- A spacer at the nose of a small aircraft. It holds two plates apart and takes the blow when the nose hits something.
- Datum: upper face of the lower plate. The upper plate's underside is at 35.0 mm.
- The lower plate is 3 mm thick and the upper 2.5 mm. Each has a 3.2 mm hole on the post's axis.
- Camera side plates next to it stand 35.1 mm tall between the same plates and must be nipped by them.
- A soft sleeve with a bore for a 6 mm round slides over it from above.
- Load: 95 N sideways at mid-height, from a 10 g bump.
- Dealers take the upper plate off for repairs.
- Needed: 6,000 a year, for dry outdoor use.

Length is the size that matters: at 35.0 mm the post stands 0.1 mm below the camera plates, so the upper plate clamps them as it is screwed down.

The sleeve sets the diameter at 6 mm. Taken as pinned at both ends, the post sees 95 x 35 / 4 = 831 N mm, and 831 / 21.2 mm³ gives 39 MPa, far below the yield of 6061-T6.

Each end is tapped M3, 8 mm deep, with the drill going 2 mm further. An 8 mm screw through the 3 mm plate then engages 5 mm of thread and can't bottom. The middle 15 mm stays solid, where the bending is greatest.

It is turned from bar and left plain. Chamfers of 0.3 mm clear the burrs and lead the sleeve on.

The part in CadQuery (millimetres):

```python
"""Nose post."""

import cadquery as cq

POST_D = 6
POST_LONG = 35
POST_THREAD = 8
LEAD_IN = 0.3
length = POST_LONG

post = (
    cq.Workplane("XY")
    .circle(POST_D / 2)
    .extrude(length)
    .edges("%CIRCLE")
    .chamfer(LEAD_IN)
)
for end in (">Z", "<Z"):
    post = post.faces(end).workplane().hole(3, POST_THREAD)  # M3
    post = post.faces(end).workplane().hole(2.5, POST_THREAD + 2)

result = post
```
